A user opens and shuts an oven's vacuum valve with this knob: four turns, with 0.6 N m needed to close it tight. Wet or gloved fingers must manage it.

It is fixed for life on a knurled brass bush, 16 mm across and 12 mm long. Heights count from the bush's rear end, toward the user. An M4 set screw goes in radially at height 6 and must stay reachable with a key. A hexagon nut lies 1.5 mm behind the bush when the valve is shut.

Seen from the front, a smaller knob 36 mm across has its centre 78 mm above. A gauge 75 mm across is centred 65 mm to the left and 39 mm up. The bench is 45.5 mm below. The front panel stays cool but gets solvent splashes. We build 500 ovens a year.

Torque sets the diameter. At 49 mm across, 0.6 N m takes 0.6 / 0.0245 = 24 N at the rim, easy for gloved fingers only if they have a hold. That still leaves about 35 mm to the knob above, 14 mm to the gauge and 21 mm to the bench.

A smooth, round rim gives no such hold. With a friction of about 0.2 when wet, thumb and fingers must squeeze it with 24 / (2 x 0.2) = 60 N, too much for many hands. So the rim has eight scallops, each 2 mm deep and 12 mm wide, over its full height and tapered both ways from the mould's parting line. Halfway up a scallop's side, 23 mm from the axis, the turning force is 0.6 / 0.023 = 26 N. The side slopes by 19 degrees there and friction adds 11, so each newton of squeeze turns the knob with tan 30° = 0.58 N. Thumb and fingers then need only 26 / (2 x 0.58) = 22 N.

I press the knob in bakelite round the brass bush. It is rigid, stands solvents, and grips the knurl as it cures.

The rear is a slim hub, 26 mm across, which leaves about 5 mm of bakelite round the bush. It flares to the rim between heights 10 and 14, so fingers can reach behind the rim. The set screw's 4.2 mm hole comes out of the hub at height 6, where a key reaches it.

The widest line lies at height 20. The mould parts there, and both sides taper away from it. The front is dished by 2.5 mm, leaving 7.5 mm of bakelite over the bush. The whole knob is 22 mm high.

The part in build123d (millimetres):

```python
"""Vacuum knob."""

from math import radians, tan
from build123d import *

X, Y, Z = Vector(1, 0, 0), Vector(0, 1, 0), Vector(0, 0, 1)
RUNNING = 0.05
DEPTH = 388
BOTTOM_Z = 8
CONSOLE_Y, CONSOLE_Z = -38, 161
PANEL_Z = (BOTTOM_Z + CONSOLE_Z) / 2
KNOB_D = 34
VALVE_X = 147
SOCKET = 8
FITTING_ARM = 24
TUBE_STOP = FITTING_ARM - SOCKET  # from a fitting's middle to the end of its tube
CONNECTOR_REACH = 20
VALVE_TURNS = 4
SEAT_WIDTH, SEAT_ANGLE = 0.4, 60
OUTLET_WALL = 4.5  # between the seat and the end port
WASHER_T = 1.5
PACKING_LENGTH = 4
GLAND_LENGTH = 4
BUSH_LENGTH = 12
SET_SCREW_AT = 6
SET_SCREW_HOLE = 4.2


class GasLine:
    """A gas line: its tube, fittings and angle needle valve."""
    z: float
    tube: float
    wall: float
    bend: float
    nose: float  # compression thread, 20 to the inch
    nut: float  # across flats
    block: float  # square of the elbows
    pipe: tuple  # ISO 7-1 thread of the valve's ports: diameter, pitch, tap drill
    pipe_reach: float  # of a taper fitting that is pulled up; one at its limit goes a turn further
    pipe_tapped: float  # to the tap's tip, which leads the full thread by two turns
    pipe_drilled: float
    side_port: float  # behind the valve's shoulder
    outlet: float  # across the round end, which leaves room for a spanner on the elbow's nut
    elbow_reach: float  # from the valve's side to the middle of its elbow
    body: float  # across flats
    seat: float  # behind the valve's shoulder
    bonnet: float
    bonnet_nut: float  # across flats
    bonnet_length: float
    packing: float
    wave: float  # across the wave washer that keeps the packing loaded
    stem: float
    thread: tuple
    thread_end: float  # of the shut stem, behind the valve's shoulder
    needle: float
    orifice: float
    bush: float
    hub: float
    knob: float
    rim: float  # height of the knob's widest line

    @property
    def bore(self):
        return self.tube - 2 * self.wall

    @property
    def length(self):
        """Of the body, behind its shoulder."""
        return self.hexagon + self.pipe_drilled

    @property
    def hexagon(self):
        """Its length."""
        return self.seat + OUTLET_WALL

    @property
    def side_mouth(self):
        return 0, self.body / 2, -self.side_port

    @property
    def ports(self):
        """The mouth of each pipe thread, and the way in."""
        return (self.side_mouth, -Y), ((0, 0, -self.length), Z)

    @property
    def ledge(self):
        """Where the packing washer lies, over the valve's shoulder."""
        return self.bonnet_length - 8

    @property
    def gland_top(self):
        return self.ledge + WASHER_T + PACKING_LENGTH + GLAND_LENGTH

    @property
    def stem_shoulder(self):
        return self.ledge - VALVE_TURNS * self.thread[1]

    @property
    def shank(self):
        """The stem's own diameter, in rings that are reamed to its nominal one."""
        return self.stem - RUNNING

    @property
    def skirt(self):
        """The depth of the packing nut."""
        return self.bonnet_length - 3.5

    @property
    def crown_hole(self):
        return self.stem + 0.5

    def on_cone(self, r):
        """The point (r, z) of the cone that seat and needle share."""
        return r, (r - self.orifice / 2 - SEAT_WIDTH) / tan(radians(SEAT_ANGLE / 2)) - self.seat

    @property
    def elbow(self):
        return Vector(VALVE_X - self.body / 2 - self.elbow_reach, CONSOLE_Y + self.side_port, self.z)

    @property
    def elbow_socket(self):
        return self.elbow + Y * TUBE_STOP

    @property
    def mouth(self):
        return Vector(VALVE_X, CONSOLE_Y + self.length + CONNECTOR_REACH, self.z)

    @property
    def stub_length(self):
        return DEPTH + STUB - self.mouth.Y + SOCKET


class VacuumLine(GasLine):
    z, tube, wall, bend = PANEL_Z - 39, 9.53, 0.9, 20
    nose, nut, block, pipe = 14.29, 17, 16, (13.16, 1.337, 11.8)
    pipe_reach, pipe_tapped, pipe_drilled = 9.7, 16, 18.5
    side_port, outlet, elbow_reach, body, seat = 29, 22, 16, 32, 36
    bonnet, bonnet_nut, bonnet_length = 18, 22, 15
    packing, wave, stem = 14, 16, 8
    thread, thread_end, needle, orifice = (12, 1), 9, 8, 6.4
    bush, hub, knob, rim = 16, 26, 49, 20


VACUUM = VacuumLine()
STUB = 45


def place(origin, z_dir, x_dir=None):
    return Location(Plane(origin=origin, x_dir=x_dir or (Y if abs(z_dir.X) > 0.5 else X), z_dir=z_dir))


def drill(points, way, d, depth):
    with Locations(*[place(p, way) for p in points]):
        Cylinder(d / 2, depth, align=(Align.CENTER, Align.CENTER, Align.MIN), mode=Mode.SUBTRACT)


def disc(d, z0, z1, mode=Mode.ADD, at=((0, 0),)):
    with Locations(*[(x, y, (z0 + z1) / 2) for x, y in at]):
        Cylinder(d / 2, z1 - z0, mode=mode)


def outline(*corners):
    """A face through corners (u, v), or (u, v, radius) where one is rounded."""
    turning = sum(a[0] * b[1] - b[0] * a[1] for a, b in zip(corners, corners[1:] + corners[:1]))
    with BuildSketch() as face:
        Polygon(*[c[:2] for c in (corners if turning > 0 else corners[::-1])], align=None)
        for u, v, radius in (c for c in corners if len(c) == 3):
            fillet(face.vertices().sort_by_distance((u, v, 0))[0], radius)
    return face.sketch


def turned(*corners, mode=Mode.ADD):
    """Revolves the profile (r, z) about z."""
    revolve(Plane.XZ * outline(*corners), Axis.Z, mode=mode)


def knob_seat(bush, way=-X):
    disc(bush, 0, BUSH_LENGTH, Mode.SUBTRACT)
    drill([(0, 0, SET_SCREW_AT)], way, SET_SCREW_HOLE, KNOB_D)


hub, rim = VACUUM.hub / 2, VACUUM.knob / 2
with BuildPart() as scallop:  # what it takes away, slimmest where the mould parts
    turned((0, 10), (15.3, 10), (15, VACUUM.rim), (15.1, 23), (0, 23))
with BuildPart() as knob:
    turned((0, 0), (hub - 0.5, 0, 1), (hub, 10, 4), (rim - 0.2, 14, 2), (rim, VACUUM.rim), (rim - 0.1, 22), (rim - 3, 22), (6, 19.5, 20), (0, 19.5))
    for k in range(8):
        add(Rot(0, 0, 45 * k) * Pos(rim + 13, 0, 0) * scallop.part, mode=Mode.SUBTRACT)
    front = knob.faces().sort_by(Axis.Z)[-1]
    fillet(front.outer_wire().edges(), 0.8)
    knob_seat(VACUUM.bush)

result = knob.part
```
